Each stepper rotor has two iron cores, 7.5 mm long, with a 2 mm axially magnetised ring between them. I need the sheet that they are built from: 28 a motor, 840,000 a year, with a separate end sheet closing each core.

The stator's bore is 35 mm, its teeth stand at a 7.2° pitch, and the air gap is 0.07 mm. The two cores must stand half a tooth pitch apart, and I don't want two different sheets for that. The shaft's seat is 10.56 mm over its knurl, with one straight keyway 2 mm wide whose floor is 4.4 mm from the axis. The magnet covers 11 to 30 mm diameter and needs a flat face. Torque is 0.42 N m, speed up to 1,000 rpm. The outside gets trued once the rotor is together.

One sheet has to serve both cores, so the angle is built into its bore. A tab, 1.98 mm wide, runs in the keyway and stands 1.8° off a tooth, a quarter of the pitch. Turn a core over and its teeth move to the other side of the tab, 3.6° from the first core's.

The sheet is 0.5 mm M400-50A from a progressive die, and 15 make a core with its end sheet. The outside is punched at 34.96 mm, with 50 teeth, and ground to 34.86 mm after assembly, 0.05 mm a side. A sheet punched at the ground size would leave nothing to grind, so truing it would open the air gap past 0.07 mm. The end sheet needs the same 34.96 mm, and I'm asking its designer for that. Once ground, the grooves are 1.25 mm wide at the tips and 0.8 mm at the floor, 0.8 mm deep, so each tooth is thicker at its root.

The bore is 10.5 mm, a 0.06 mm press on the knurl. The tab ends 4.6 mm from the axis, 0.2 mm short of the keyway's floor, so it sets only the angle. Four half-sheared pegs on a 10 mm radius lock the sheets. They point away from the magnet, so nothing stands proud on that face.

CAD program (FreeCAD, mm):

```python
"""Rotor lamination."""

import math
import FreeCAD as App
import Part
from FreeCAD import Vector

SHEET = 0.5
BORE = 35
ROTOR_TEETH = 50
TOOTH_PITCH = 360 / ROTOR_TEETH
GROOVE_W = 1.25
GROOVE_DEEP = 0.8
GROOVE_FLOOR = 0.8  # the teeth are tapered
GROOVE_RUN_OUT = 0.4
PEG_D = 1.5  # half-sheared pegs lock each lamination to the next
PEG_H = 0.25
PEG_TIGHT = 0.02
AIR_GAP = 0.07
ROTOR_D = BORE - 2 * AIR_GAP  # as ground
GRIND_STOCK = 0.05  # a side, ground off once the rotor is together
ROTOR_HOLE = 10.5
KEY_W, KEY_AT, KEY_R = 2, 4.6, 0.3  # a tab in the bore clocks each core in the shaft's keyway
KEY_PLAY = 0.02
KEY_TO_TOOTH = TOOTH_PITCH / 4  # so that a core which is turned over stands half a tooth from the other
ROTOR_PEGS = 4
ROTOR_PEG_AT = 10


def polar(radius, angle):
    return radius * math.cos(math.radians(angle)), radius * math.sin(math.radians(angle))


def turned(point, angle):
    x, y = polar(point[0], angle)
    u, v = polar(point[1], angle + 90)
    return x + u, y + v


ROTOR_PEG_PLACES = [polar(ROTOR_PEG_AT, k * 360 / ROTOR_PEGS) for k in range(ROTOR_PEGS)]


def groove_corners(tips, way, angle):
    """The gap between two teeth whose tips lie at that radius; it runs outward (1) or inward (-1)."""
    floor_at, open_at, floor = tips + way * GROOVE_DEEP, tips - way * GROOVE_RUN_OUT, GROOVE_FLOOR / 2
    mouth = floor + (GROOVE_W - GROOVE_FLOOR) / 2 * (1 + GROOVE_RUN_OUT / GROOVE_DEEP)
    return [turned(p, angle) for p in ((open_at, -mouth), (floor_at, -floor), (floor_at, floor), (open_at, mouth))]


ROTOR_GROOVES = [groove_corners(ROTOR_D / 2, -1, (k + 0.5) * TOOTH_PITCH + KEY_TO_TOOTH) for k in range(ROTOR_TEETH)]


def prism(corners, height):
    points = [Vector(x, y, 0) for x, y in corners]
    return Part.Face(Part.makePolygon(points + points[:1])).extrude(Vector(0, 0, height))


lamination = Part.makeCylinder(ROTOR_D / 2 + GRIND_STOCK, SHEET)
lamination = lamination.cut([prism(corners, SHEET) for corners in ROTOR_GROOVES])
lamination = lamination.cut(Part.makeCylinder(ROTOR_HOLE / 2, SHEET))

key_width = KEY_W - KEY_PLAY
key = Part.makeBox(KEY_W, key_width, SHEET, Vector(KEY_AT, -key_width / 2, 0))
key = key.makeFillet(KEY_R, [e for e in key.Edges if e.BoundBox.ZLength > SHEET / 2])
lamination = lamination.fuse(key).removeSplitter()

pegs = [Part.makeCylinder((PEG_D + PEG_TIGHT) / 2, SHEET + PEG_H, Vector(x, y, 0)) for x, y in ROTOR_PEG_PLACES]
sockets = [Part.makeCylinder(PEG_D / 2, PEG_H, Vector(x, y, 0)) for x, y in ROTOR_PEG_PLACES]
lamination = lamination.fuse(pegs).removeSplitter().cut(sockets)

result = lamination.removeSplitter()
Part.show(result)
```
